Dirty water leaves the pool cleaner's rubber drive tube and must reach the hose without mixing with the clean water round the drive. This part carries it.

Take the floor of the rubber socket as zero. The socket is 26.6 mm across, with a groove of 28 mm at 2.5 to 4 mm, and the rubber ends at 16 mm. A clamping ring with a 30.6 mm bore has to slide on over the far end. In the housing, six ribs 1.3 mm thick offer a stop at 18 mm; inward they reach to radius 13.7. Further up, ribs in the surrounding tube leave a 26.8 mm hole near its end, at 222 mm. Between those ribs water must flow freely along the outside.

Suction of up to 0.3 bar pulls the part toward the hose. Grit up to 6 mm runs through it. Build for 30,000 a year.

A long, thin pipe in chlorinated water, with little load, suits injection moulded polypropylene. It is 220 mm long, so it ends 2 mm inside the surrounding tube.

The outside is a plain 26.6 mm, which fits the socket and slides through the ribs. Two features stand out from it. A 28 mm bead near the lower end sits in the rubber's groove. A collar of 29.8 mm, from 16 to 18 mm, meets the six ribs and still passes through the clamping ring.

Suction of 0.3 bar on the tube's full section pulls with about 17 N. The collar bears on some 9 mm² of rib, so the pressure there is 1.8 MPa.

One core of this length would be slender, so two cores meet half way. Each needs draft, so the wall grows from 1.2 mm near the ends to 2.2 mm in the middle. The narrowest bore is still 22.2 mm, well above the grit.

The model, in CadQuery:

```python
"""Inner tube."""

import cadquery as cq

inlet = 21
diaphragm_length = 140
inner_r, inner_span = 13.3, (inlet + 124, 365)
inner_collar_r, inner_stop = 14.9, inlet + diaphragm_length + 2

length = inner_span[1] - inner_span[0]
collar = (inlet + diaphragm_length - inner_span[0], inner_stop - inner_span[0])

tube = (
    cq.Workplane("XZ")
    .polyline([
        (inner_r - 1.2, 0),
        (inner_r, 0),
        (inner_r + 0.7, 2.5),
        (inner_r + 0.7, 4),
        (inner_r, 4.5),
        (inner_r, collar[0]),
        (inner_collar_r, collar[0]),
        (inner_collar_r, collar[1]),
        (inner_r, collar[1]),
        (inner_r, length - 0.6),
        (inner_r - 0.5, length),
        (inner_r - 1.2, length),
        (inner_r - 2.2, length / 2),
        (inner_r - 1.22, 1),
    ])
    .close()
    .revolve(360, (0, 0, 0), (0, 1, 0))
)

result = tube
```
